Seals the lid of a small oil tank on a boat against slosh and splashes. There is no pressure in the tank.

Datum: the midpoint of the four lid screws, which stand at (±44.5, ±40.5) mm.
- The tank has a rebate from x −69 to 67.3 and y ±45.8, corners R8.3. Its ledge is 3 mm wide all round.
- A 90° V runs into the rear edge on the centre line. The rebate's sides would meet at x −53.4; that corner is rounded to R7.5, and the two at the mouth of the V to R1.5.
- At each screw the ledge widens into a boss of 9.4 mm diameter. The screws are 3.5 mm thick.
- Beside each screw, a pad 3.4 mm wide stands on the ledge from y ±43.5 outwards. The lid rests on these pads, 1.6 mm above the ledge.
- Mineral-based transmission fluid inside, salt air outside.
- 5,000 a year.

The pads fix the gap at 1.6 mm, so thickness sets the squeeze: a 2 mm sheet is pressed by 0.4 mm, or 20%. Nitrile stands the oil, and 50 Shore keeps the load on the lid low.

The part is flat with one thickness, so it is die cut from sheet. The ring fills the rebate to its edge and is 3 mm wide, the full ledge. That is wide enough to handle without tearing.

At the screws the ring turns inwards. A 4 mm notch, open to the outside, takes both screw and pad, and a web 3.5 mm wide passes inboard of it. The screws therefore stand outside the seal and need no sealing of their own. The boss carries 2.7 mm of the web and the inner 0.8 mm overhangs it. Where boss and ledge meet, the pressed width falls to 2.1 mm, which is enough against splashes without pressure. The notches over the pads and the rebate's rim keep the gasket in place while the lid goes on.

CAD program (FreeCAD, mm):

```python
"""Gasket."""

from math import sqrt

import FreeCAD as App
import Part
from FreeCAD import Vector

TANK_REAR = -70.5
RIM_WALL = 1.5
CHANNEL_APEX, CHANNEL_R, NOTCH_MOUTH_R = -55.5, 6, 1.5
GASKET_T = 2
GASKET_W = 3
CLEAR_D = 4
DECK_END = 67
DECK_HALF = 45.5
DECK_R = 8
PLAY = 0.3
SCREW_X = 44.5
SCREW_Y = 40.5


def round_corners(solid, y, radius):
    """Fillet the upright edges at y and -y."""
    edges = [e for e in solid.Edges
             if e.BoundBox.ZLength > GASKET_T / 2 and abs(abs(e.CenterOfMass.y) - y) < 0.01]
    return solid.makeFillet(radius, edges)


def plan(rear, front, half, radius, mouth):
    """A sheet as thick as the gasket, with rounded corners and a 90 degree V in its rear edge."""
    inset = rear - TANK_REAR
    apex = CHANNEL_APEX + inset * sqrt(2)
    mouth_y = apex - rear
    outline = Part.makePolygon([
        Vector(rear, -half, 0),
        Vector(front, -half, 0),
        Vector(front, half, 0),
        Vector(rear, half, 0),
        Vector(rear, mouth_y, 0),
        Vector(apex, 0, 0),
        Vector(rear, -mouth_y, 0),
        Vector(rear, -half, 0),
    ])
    solid = Part.Face(outline).extrude(Vector(0, 0, GASKET_T))
    solid = round_corners(solid, half, radius)
    solid = round_corners(solid, mouth_y, mouth)
    return round_corners(solid, 0, CHANNEL_R + inset)


def deck_plan(inset=0, mouth=NOTCH_MOUTH_R):
    return plan(TANK_REAR + RIM_WALL + PLAY + inset, DECK_END - inset, DECK_HALF - inset, DECK_R - inset, mouth)


def slot(x, y, separation, width):
    """An upright slot along Y, centred on x, y."""
    r = width / 2
    low, high = y - separation / 2, y + separation / 2
    wire = Part.Wire([
        Part.Arc(Vector(x + r, high, 0), Vector(x, high + r, 0), Vector(x - r, high, 0)).toShape(),
        Part.makeLine(Vector(x - r, high, 0), Vector(x - r, low, 0)),
        Part.Arc(Vector(x - r, low, 0), Vector(x, low - r, 0), Vector(x + r, low, 0)).toShape(),
        Part.makeLine(Vector(x + r, low, 0), Vector(x + r, high, 0)),
    ])
    return Part.Face(wire).extrude(Vector(0, 0, GASKET_T))


places = [(x, y) for x in (-SCREW_X, SCREW_X) for y in (-SCREW_Y - 3, SCREW_Y + 3)]

# The opening leaves a collar around each screw slot
opening = deck_plan(GASKET_W - PLAY).cut([slot(x, y, 6, CLEAR_D + 7) for x, y in places])
gasket = deck_plan(-PLAY).cut(opening)
gasket = gasket.cut([slot(x, y, 6, CLEAR_D) for x, y in places])

result = gasket
Part.show(result)
```
